- Closes the top of a driverless lifting vehicle between its side and end caps. It carries no container load. 40 a year.
- Datum: vehicle centre.
- Seams to the caps: x ±449, y ±380, 0.8 mm wide in all; the corners are cut at 45° by about 51 mm.
- Four lift columns come through at (±387, ±317). Each has a fixed 90 mm collar; the 110 mm load pad above it comes down to 3 mm over the deck, and can be unscrewed.
- The columns may stand up to 3.5 mm off their places. Each offers a floating plate with M3 threads on a 114 mm circle, at 45° to the axes, but none toward the vehicle's corner.
- A light ring of 219.2 mm comes up through the middle.
- M3 screws from a sheet on top pass through on 282 and 412 mm circles, six each, the first at 30°.
- Must lift off for service.

It only covers, so a flat 2 mm sheet of DC01 is enough, laser-cut to 897 × 759 mm and powder coated. The frame below supports it.

The columns settle the holes. A 90 mm collar that may stand 3.5 mm off needs 97 mm. The 110 mm pad still covers that hole when it is down. It can't pass through, so all four pads are unscrewed before the deck lifts off. Toward each cut corner only 3.8 mm of sheet remains, which is why no screw can go there.

Three countersunk M3 screws at each column hold the deck. Their heads lie flush, which keeps the 3 mm gap under the pads' edges free. The deck's own screw holes need no slots, since the threaded plates float.

The twelve holes on the two inner circles are 4.8 mm for M3 screws. The upper sheet takes the heads, so these holes only have to let the screws pass, with room for the frame's errors.

CAD program (CadQuery, mm):

```python
"""Deck."""

from math import cos, radians, sin
import cadquery as cq

SKIN = 2
SEAM = 0.4
DECK_X = 449
DECK_Y = 380
DECK_CORNER = 51
RING_D = 220
CARRIER_PCD = 282
LID_PCD = 412
SINK_D = 6.72
SINK_HOLE = 4.1
PAD_X = 387
PAD_Y = 317
DECK_PCD = 114
DECK_FLOAT = 3.5
GLAND_LIP = 90
DECK_HOLE = GLAND_LIP + 2 * DECK_FLOAT
CLEAR = {3: 3.4, 4: 4.8, 5: 5.5, 6: 6.6, 8: 9}


def circle_of(diameter, count, start=0):
    return [(diameter / 2 * cos(radians(start + k * 360 / count)), diameter / 2 * sin(radians(start + k * 360 / count))) for k in range(count)]


def countersink(body, points):
    """Holes for the cover screws."""
    return body.pushPoints(points).cskHole(SINK_HOLE, SINK_D, 90)


LID_SCREWS = circle_of(CARRIER_PCD, 6, 30) + circle_of(LID_PCD, 6, 30)
CORNERS = [(1, 1), (1, -1), (-1, 1), (-1, -1)]
NUT_PLATE_SCREWS = circle_of(DECK_PCD, 4, 45)[1:]
PAD_SCREWS = [(i * (PAD_X + x), j * (PAD_Y + y)) for i, j in CORNERS for x, y in NUT_PLATE_SCREWS]

deck = (
    cq.Workplane("XY")
    .rect(2 * (DECK_X - SEAM), 2 * (DECK_Y - SEAM))
    .extrude(-SKIN)
    .edges("|Z")
    .chamfer(DECK_CORNER - 2 * SEAM)
    .faces(">Z")
    .workplane(origin=(0, 0, 0))
    .rarray(2 * PAD_X, 2 * PAD_Y, 2, 2)
    .hole(DECK_HOLE)
    .pushPoints([(0, 0)])
    .hole(RING_D)
    .pushPoints(LID_SCREWS)
    .hole(CLEAR[4])
)
deck = countersink(deck, PAD_SCREWS)

result = deck
```
